This is the body of a 110 g toy quadcopter shaped like a jet, up to 450 mm wide and 250 mm long. From the floor under its centre (x aft, z up), four 61 mm propellers turn at z = 44, 57 mm out along x and y. A plastic chassis presses up at z = 28.9. Its posts, 3.8 mm thick at the top and 4.6 mm at the foot, rise to z = 66 at x = -18 and to z = 63 at x = 19.5, where a 9 mm wide spine clamps down; its 7.6 x 10 mm struts reach z = 35 at (42, ±50). A 30 x 42 mm circuit board, scalloped at 38 mm radius round the side rotors, lies at z = 29 to 30, with an antenna up to z = 55.3. A plastic nose piece, 1.2 mm thick, wraps the leading edges back to (-71.5, ±50); its two 3.8 mm bosses pass down through the foam at (-102, ±8.8) to the nose leg, which bears at z = 38.5. Plastic cages cover the front and rear ducts. Their tongues lie 1.2 mm deep in the upper skin, 7 mm wide at x = -95 to -86 and up to 13 mm wide at x = 15.5 to 26. The spine belongs to the front cage and sits on the posts with 5.6 mm cups; the rear cage has two 2 mm pegs that reach down to z = 50.5 at (58, ±39.5). A 6.2 mm wide tail light stands at z = 50 along (80, ±30.5), (91.5, ±19) and (102, 0), and its two 0.6 mm wires run from the board along the belly and up at (80, -30.5). The body must weigh under 15 g and spring back after hitting a wall at 2 m/s (0.22 J). We need 60,000 a year, for dry outdoor use.

Low mass and recovery after a knock both point to EPP bead foam. At 30 g/l a solid wing weighs about 12 g, and it springs back where EPS would stay dented. It is fused in a shut two-part mould that parts at the lower skin.

The ducts have 33 mm radius at z = 51 and 3° of draft, which leaves 2.1 mm round the propeller tips and 14.6 mm of foam between neighbouring ducts at that height. The leading edges sweep back 43°, so that about 10 mm of foam or more stays in front of every duct.

The belly's flat lies at z = 28.5, so the chassis squeezes the foam by 0.4 mm. The front post has a round hole. Less than 3 mm would remain between the rear post and its duct, too thin for beads to fill, so that post stands in a slot open to the duct. The board recess is scalloped beside the side ducts, which leaves 5.3 mm of foam there instead of 3.3 mm. Three more spots would be under 3 mm and not fill properly: 2.1 mm between the front post's cup and the duct, 2.2 mm between each nose boss's hole and the leading edge, and a 2 mm high lip, 1.5 mm thick at its thinnest, between the tail light and the rear duct. So the cup's recess is open to the duct 5.8 mm wide, the two holes are open to the leading edge 4.2 mm wide, where the nose piece covers them, and the lip is cut down to z = 50 wherever it would be thinner than 3 mm. That is about 19 mm on each side, which the rim of the rear cage bridges. The antenna chamber's roof presses on the wire by 0.5 mm, so it cannot ring. Shallow panel grooves, 0.8 mm deep, mark the upper skin.

CAD program (build123d, mm):

```python
"""Wing."""

import math
from functools import cache
from build123d import *

ARM = 57  # centre to each rotor axis
ROTORS = {"front": 180, "left": 270, "rear": 0, "right": 90}  # bearing of each arm
DUCT_R, DUCT_Z, DUCT_DRAFT = 33, 51, 3  # radius of a duct at that height
STATION = 26
CHORDS = [(-124, 114), (-103, 112), (-77, 108), (-52, 102), (-28, 94), (-6, 88), (14, 88), (35, 90), (56, 93), (76, 98)]
UPPER = [
    (42.5, 47, 50, 56, 60, 59.5, 57.5, 52.5, 50),
    (41.5, 46.5, 51.5, 59, 60, 57, 54.5, 51.5, 48),
    (41.5, 49, 55.5, 57.5, 56.5, 53.5, 51, 46.5, 43.5),
    (42.5, 48.5, 53, 53.5, 53.5, 52, 50, 47, 44.5),
    (42.5, 46.5, 50, 51.5, 51.5, 51, 50, 48.5, 47),
    (42.5, 45.5, 48.5, 50, 50.5, 50.5, 50, 49.5, 48.5),
    (42.5, 45, 47, 49, 49.5, 49.5, 49.5, 49, 49),
    (42, 44, 46, 47.5, 48.5, 49, 49, 49, 49),
    (41.5, 42.5, 44, 45, 46, 46.5, 47, 47.5, 47.5),
    (41, 41.5, 42, 42.5, 43, 43.5, 44, 44.5, 45),
]
LOWER = [  # between the edges and the duct walls
    (38, 37, 31, 27, 28, 36, 45),
    (39.5, 37, 29.5, 27.5, 29.5, 37.5, 42.5),
    (40.5, 36.5, 31, 29.5, 32, 37.5, 40.5),
    (41, 37.5, 33, 32.5, 37.5, 41.5, 42.5),
    (40.5, 38, 35.5, 36.5, 41, 44, 45.5),
    (40, 39, 38.5, 39, 41.5, 44.5, 46),
    (39.5, 39.5, 39.5, 40.5, 42, 44.5, 46),
    (39, 39, 39.5, 40.5, 41.5, 43.5, 45),
    (37.5, 38.5, 39.5, 41, 42, 43, 44),
    (37, 38, 39.5, 41, 42, 43, 44),
]
REACH = 140  # the lower surface runs on level to here, fore and aft
HUMP_FROM, HUMP_STEP, HUMP_HALF = -104, 16, 26
HUMP = [(42, 20), (50, 20), (57.5, 23), (64, 24), (67.5, 23), (69, 17.5), (69, 15), (67.5, 12.5), (65, 11), (62, 9), (58.5, 9), (52, 9)]  # crest, drop to the side
DECK = [(45, 28), (48, 38), (57, 51), (75, 50), (88, 41), (88, 28)]  # raised deck beside the rear cage
DECK_TOP, DECK_SLOPE, DECK_FLANK = (58, 40, 54.5), (7, 4), 35
SKY = 90  # above everything
PLAN = [(-118, 0, 4), (-20.5, 105, 300), (55.5, 198.5, 3), (71, 200.5, 40), (85.5, 197.5, 3), (61, 80, 12), (74, 67, 25), (100, 54.5, 5), (100, 46.5, 4), (83.5, 42, 0), (85, 34, 6), (95, 21, 25), (107.5, 0, 8)]  # x, y, corner radius
PLAN_Z, EDGE_DRAFT, EDGE_R = 42, 3, 1.2
GROOVE_W, GROOVE_DEEP = 1.3, 0.8
PANEL = [(45, 64.5), (7, 104), (60.5, 191), (76, 191)]
PANEL_LINES = [[(24, 131.5), (53.5, 99.5)], [(40, 158), (61.5, 132)], [(54, 180.5), (69, 161.5)]]
EDGE_LINES = [[(-52, 73.5), (-27, 68)], [(-21, 108), (0, 88)]]
VENT_LINE, VENT_LINE_STEP, VENT_LINE_W, VENT_LINE_DEEP = [(-18.5, 91), (-15.5, 93.5)], (-1, 1.2), 0.6, 0.3  # three slits behind each leading edge
HUMP_LINE, HUMP_LINE_W = [(-15, 10), (19, 10)], 2.2
BELLY_Z = 28.5  # flat that seats on the chassis
ARCH_W, ARCH_Z, ARCH_R = 30, 38.5, 5  # tunnel from the front duct to the rear one
FOAM_DRAFT, BOARD_PLAY = 1, 0.6
CHAMBER, ANTENNA_PRESS = (21, 36), 0.5  # its roof presses on the antenna and keeps it from ringing
POST_SLOT = 4.7  # the rear post stands in a slot that is open to its duct
LIGHT_WAY, LIGHT_GROOVE = [(23.8, -12), (23.8, -22), (31, -30.5), (43, -38.5), (57, -41.5), (70, -39.5), (79, -31.5)], 2.5  # for the tail light's wires
SEAM = 0.1
PLAY = 0.2
TONGUE_T = 1.2
GATE_ROOM = 4  # round what is left of a gate
SPINE_SCREWS = {-18: 66, 19.5: 63}  # x, and the height of the post's top
CUP_D = 5.6
FRONT_TONGUE = [(-95, 3.5), (-86, 3.5)]
FRONT_RIM_R = 36.5
PEG, PEG_D, PEG_L = (58, 39.5), 2, 4
REAR_TONGUE = [(15.5, 4), (21, 4.4), (22, 6.5), (26, 6.5)]
NOSE_T, NOSE_SEAT = 1.2, 38.5
NOSE_EDGE = [(-76, 56, 0), (-70, 48, 0), (-66, 40.5, 12), (-58, FRONT_RIM_R, 0)]  # rear edge of the nose piece
NOSE_SCREW = (-102, 8.8)
NOSE_OPEN = (-106, 12.5)  # each nose boss's hole runs out through the leading edge to here
TAIL_BAND, TAIL_SHELF = [(80, 30.5), (91.5, 19), (102, 0)], 50
TAIL_LIP = [(78, 32.5), (93, 16.3)]  # between these the lip beside the rear duct would be too thin for beads
LENS_W = 6.2
STRIP_PADS = (0, 1.8)  # from the left end, along the band
BOSS_D = 3.8
DRAFT = 1
FRAME_TOP = 26
HULL = 48
STRUT = (7.6, 10)
STRUT_R = 1.5
STRUT_TOP = 35
POST_D = 3.8
BOARD, BOARD_Z, BOARD_T, BOARD_SCALLOP = (30, 42), 29, 1, 38  # scalloped round the side ducts
ANTENNA_D = 0.6
ANTENNA_UP = 25
MAIN_AXLE = (42, 50)
LOW = (Align.CENTER, Align.CENTER, Align.MIN)


def tan(degrees):
    return math.tan(math.radians(degrees))


def along_arm(name, out, across=0, z=0):
    """A point so far out along a rotor's arm."""
    angle = math.radians(ROTORS[name])
    return (round(out * math.cos(angle) - across * math.sin(angle), 3), round(out * math.sin(angle) + across * math.cos(angle), 3), z)


def along_band(run):
    """A point so far along the tail band from its left end, and the band's bearing there."""
    points = both(TAIL_BAND)[::-1]
    for a, b in zip(points, points[1:]):
        if run <= math.dist(a, b):
            share = run / math.dist(a, b)
            return a[0] + (b[0] - a[0]) * share, a[1] + (b[1] - a[1]) * share, math.degrees(math.atan2(b[1] - a[1], b[0] - a[0]))
        run -= math.dist(a, b)


def both(points):
    """Points of the right side, and their twins on the left."""
    return [*points, *((x, -y, *rest) for x, y, *rest in reversed(points) if y)]


def sides(lines):
    """Each outline of the right side, and its twin."""
    return [[(x, side * y) for x, y in line] for line in lines for side in (1, -1)]


def patch(points):
    """A polygon that faces up, whichever way its points run."""
    area = sum(a[0] * b[1] - b[0] * a[1] for a, b in zip(points, [*points[1:], points[0]]))
    return Face(Wire.make_polygon(points if area > 0 else points[::-1]))


def rounded(corners, radius=0):
    """A polygon with round corners; a corner's third number is a radius of its own."""
    with BuildSketch() as outline:
        add(patch([c[:2] for c in corners]))
        for x, y, *own in corners:
            if size := own[0] if own else radius:
                fillet(outline.vertices().sort_by_distance((x, y, 0))[0], size)
    return outline.sketch


def strokes(lines, width):
    """Round-ended strips along lines of points."""
    with BuildSketch() as strips:
        for line in lines:
            for a, b in zip(line, line[1:]):
                with Locations(((a[0] + b[0]) / 2, (a[1] + b[1]) / 2)):
                    SlotCenterToCenter(math.dist(a, b), width, rotation=math.degrees(math.atan2(b[1] - a[1], b[0] - a[0])))
    return strips.sketch


def prism(outline, start=20, end=SKY, taper=0):
    """A body over an outline, from one height to another; it narrows by the taper on the way."""
    with BuildPart() as body:
        with BuildSketch(Plane.XY.offset(start)):
            add(outline)
        extrude(amount=end - start)
        if taper:
            draft([face for face in faces() if abs(face.normal_at().Z) < 0.5], Plane.XY.offset(start), taper if end > start else -taper)
    return body.part


def block(x, y, length, width, start, end, taper=0, radius=0):
    """A drafted box that has its length and width at the height start."""
    with BuildSketch() as outline:
        with Locations((x, y)):
            RectangleRounded(length, width, radius) if radius else Rectangle(length, width)
    return prism(outline.sketch, start, end, taper)


def pin(x, y, d, start, end, taper=0):
    """A drafted round that has its diameter at the height start."""
    radii = (d / 2, d / 2 - abs(end - start) * tan(taper))[:: 1 if end > start else -1]
    with BuildPart() as body:
        with Locations((x, y, min(start, end))):
            Cone(*radii, abs(end - start), align=LOW) if taper else Cylinder(d / 2, abs(end - start), align=LOW)
    return body.part


def rib_section(points, reach=None):
    """A section that stands on the floor and is topped by a smooth line through the points."""
    first, last = Vector(points[0]), Vector(points[-1])
    left, right = ([Vector(-reach, first.Y, first.Z)], [Vector(reach, last.Y, last.Z)]) if reach else ([], [])
    a, b = [*left, first][0], [last, *right][-1]
    corners = [last, *right, Vector(b.X, b.Y, 0), Vector(a.X, a.Y, 0), *left, first]
    top = Edge.make_spline([Vector(p) for p in points], parameters=list(range(len(points))))
    return Face(Wire([top, *(Edge.make_line(p, q) for p, q in zip(corners, corners[1:]))]))


def under_rows(rows, reach=None):
    """All that lies under a surface lofted from tip to tip."""
    sections = []
    for k in range(1 - len(rows), len(rows)):
        (x0, x1), heights = CHORDS[abs(k)], rows[abs(k)]
        sections.append(rib_section([(x0 + (x1 - x0) * i / (len(heights) - 1), k * STATION, z) for i, z in enumerate(heights)], reach))
    with BuildPart() as body:
        loft(sections)
    return body.part


@cache
def under_wing():
    """All that lies under the lower skin, with its flats for the chassis and the nose leg."""
    with BuildPart() as body:
        add(under_rows(LOWER, REACH))
        add(block(0, 0, 3 * HULL, 3 * HULL, 10, BELLY_Z))
        add(block(-105, 0, 42, 42, 30, NOSE_SEAT, 20))
    return body.part


@cache
def upper_skin():
    """All that lies under the upper skin: hump, wing and the two decks."""
    with BuildPart() as body:
        loft([rib_section([(HUMP_FROM + k * HUMP_STEP, y, crest - drop * (y / HUMP_HALF) ** 2) for y in (-HUMP_HALF, 0, HUMP_HALF)]) for k, (crest, drop) in enumerate(HUMP)])
        add(under_rows(UPPER))
        deck = Pos(DECK_TOP) * Rot(-DECK_SLOPE[1], DECK_SLOPE[0], 0) * Pos(-DECK_TOP[0], -DECK_TOP[1]) * prism(patch(DECK), -6, 0, DECK_FLANK)
        add([deck, deck.mirror(Plane.XZ)])
    return body.part


def skin(lift=0):
    return Pos(0, 0, lift) * upper_skin()


def edge_wall(outline, grow=0):
    """The drafted body inside an outline that is given at PLAN_Z."""
    low, high = 22, 72
    with BuildSketch() as foot:
        add(outline)
        offset(amount=grow + (PLAN_Z - low) * tan(EDGE_DRAFT), kind=Kind.INTERSECTION)
    return prism(foot.sketch, low, high, EDGE_DRAFT)


def nose_wedge(grow=0):
    """The V of the leading edges at the nose."""
    return edge_wall(rounded(both([PLAN[0], (*PLAN[1][:2], 0)])), grow)


def nose_plan(grow=0):
    """What the nose piece covers, seen from above."""
    with BuildSketch() as plan:
        add(rounded(both([(-REACH, NOSE_EDGE[0][1], 0), *NOSE_EDGE])))
        if grow:
            offset(amount=grow, kind=Kind.INTERSECTION)
    return plan.sketch


def top_edges(body):
    """The edges round the upper skin of a body that is cut from it."""
    return body.faces().filter_by(GeomType.BSPLINE).sort_by(SortBy.AREA)[-1].outer_wire().edges()


def duct(name, grow=0):
    return pin(*along_arm(name, ARM)[:2], 2 * (DUCT_R + grow + (SKY - DUCT_Z) * tan(DUCT_DRAFT)), SKY, 15, DUCT_DRAFT)


def tail_band(width):
    with BuildSketch() as band:
        with BuildLine():
            FilletPolyline(*both(TAIL_BAND), radius=LENS_W)
            offset(amount=width / 2)
        make_face()
    return band.sketch


def tongue(points, grow=0):
    """The outline of a cage's tongue."""
    with BuildSketch() as outline:
        add(patch(both(points)))
        if grow:
            offset(amount=grow, kind=Kind.INTERSECTION)
    return outline.sketch


@cache
def wing_body():
    """The wing with all that is sunk into it from above; it runs on below the lower skin."""
    end_x, end_y = TAIL_BAND[0]
    behind_band = patch([*both(TAIL_BAND)[::-1], (end_x + 8, end_y + 4), (REACH, 0), (end_x + 8, -end_y - 4)])
    with BuildPart() as wing:
        add(skin())
        add(edge_wall(rounded(both(PLAN))), mode=Mode.INTERSECT)
        fillet([edge for edge in top_edges(wing.part) if abs(edge.center().Y) > ARM], EDGE_R)
        grooves = strokes(sides([[*PANEL, PANEL[0]], *PANEL_LINES, *EDGE_LINES]), GROOVE_W) + strokes(sides([HUMP_LINE]), HUMP_LINE_W)
        add(prism(grooves) - skin(-GROOVE_DEEP), mode=Mode.SUBTRACT)
        slits = [[(x + k * VENT_LINE_STEP[0], y + k * VENT_LINE_STEP[1]) for x, y in VENT_LINE] for k in range(3)]
        add(prism(strokes(sides(slits), VENT_LINE_W)) - skin(-VENT_LINE_DEEP), mode=Mode.SUBTRACT)
        add([duct(name) for name in ROTORS], mode=Mode.SUBTRACT)
        add(prism(nose_plan(2 * SEAM)) - nose_wedge(-NOSE_T - SEAM), mode=Mode.SUBTRACT)  # room for the nose piece's skirt
        add(prism(tail_band(LENS_W + 4 * SEAM) + behind_band, TAIL_SHELF), mode=Mode.SUBTRACT)  # shelf for the tail light
        add([prism(patch([*line, (ARM, 0)]), TAIL_SHELF) for line in sides([TAIL_LIP])], mode=Mode.SUBTRACT)  # the shelf runs on to the duct here
        gates = strokes([[(points[0][0], 0), (points[1][0], 0)] for points in (FRONT_TONGUE, REAR_TONGUE)], GATE_ROOM)
        add(prism(tongue(FRONT_TONGUE, 2 * SEAM) + tongue(REAR_TONGUE, 2 * SEAM) + gates) - skin(-TONGUE_T), mode=Mode.SUBTRACT)
        add([prism(strokes([[(x, 0), (math.copysign(ARM, x), 0)]], CUP_D + 2 * SEAM), top - SEAM, SKY, -FOAM_DRAFT) for x, top in SPINE_SCREWS.items()], mode=Mode.SUBTRACT)  # the cups' recesses are open to the ducts
        add(prism(strokes([[(max(SPINE_SCREWS), 0), (ARM, 0)]], POST_SLOT), 30, SKY, -FOAM_DRAFT), mode=Mode.SUBTRACT)
        add([pin(x, y, PEG_D + 2 * SEAM, DECK_TOP[2] - PEG_L - 0.5, SKY, -FOAM_DRAFT) for x, y in both([PEG])], mode=Mode.SUBTRACT)
    return wing.part


@cache
def wing_hollows():
    """All that is sunk into the wing from below."""
    front_post = min(SPINE_SCREWS)
    with BuildPart() as hollows:
        add(prism(strokes([LIGHT_WAY], LIGHT_GROOVE), 27, TAIL_SHELF, FOAM_DRAFT / 2) & Pos(0, 0, LIGHT_GROOVE) * under_wing())
        add(prism(strokes([[along_band(run)[:2] for run in STRIP_PADS]], LIGHT_GROOVE), TAIL_SHELF + 1, 30, -FOAM_DRAFT))  # the light's plug passes here
        add([block(x, y, *(size + PLAY for size in STRUT), FRAME_TOP, STRUT_TOP, FOAM_DRAFT, STRUT_R) for x, y in both([MAIN_AXLE])])
        with BuildSketch(Plane.YZ):
            with Locations((0, 26)):
                Trapezoid(ARCH_W + 2, ARCH_Z - 26, 80, align=(Align.CENTER, Align.MIN))
            fillet(vertices().group_by(Axis.Y)[-1], ARCH_R)
        extrude(amount=ARM - DUCT_R + 8, both=True)
        add(prism(board_plan(BOARD_PLAY), 27, ARCH_Z - 2, FOAM_DRAFT))
        add(block(0, 0, *CHAMBER, 27, BOARD_Z + BOARD_T + ANTENNA_UP + ANTENNA_D / 2 - ANTENNA_PRESS, FOAM_DRAFT, 4))
        add(pin(front_post, 0, POST_D + 0.3, SPINE_SCREWS[front_post] + 1, 30, -DRAFT))
        add([prism(strokes([line], BOSS_D + 0.6), 30, 55, DRAFT / 2) for line in sides([[NOSE_SCREW, NOSE_OPEN]])])
    return hollows.part


def board_plan(grow=0):
    with BuildSketch() as plan:
        RectangleRounded(*(size + 2 * grow for size in BOARD), 2 + grow)
        with Locations((0, ARM), (0, -ARM)):
            Circle(BOARD_SCALLOP - grow, mode=Mode.SUBTRACT)
    return plan.sketch


with BuildPart() as wing:
    add(wing_body())
    add(under_wing(), mode=Mode.SUBTRACT)
    add(wing_hollows(), mode=Mode.SUBTRACT)

result = wing.part
```
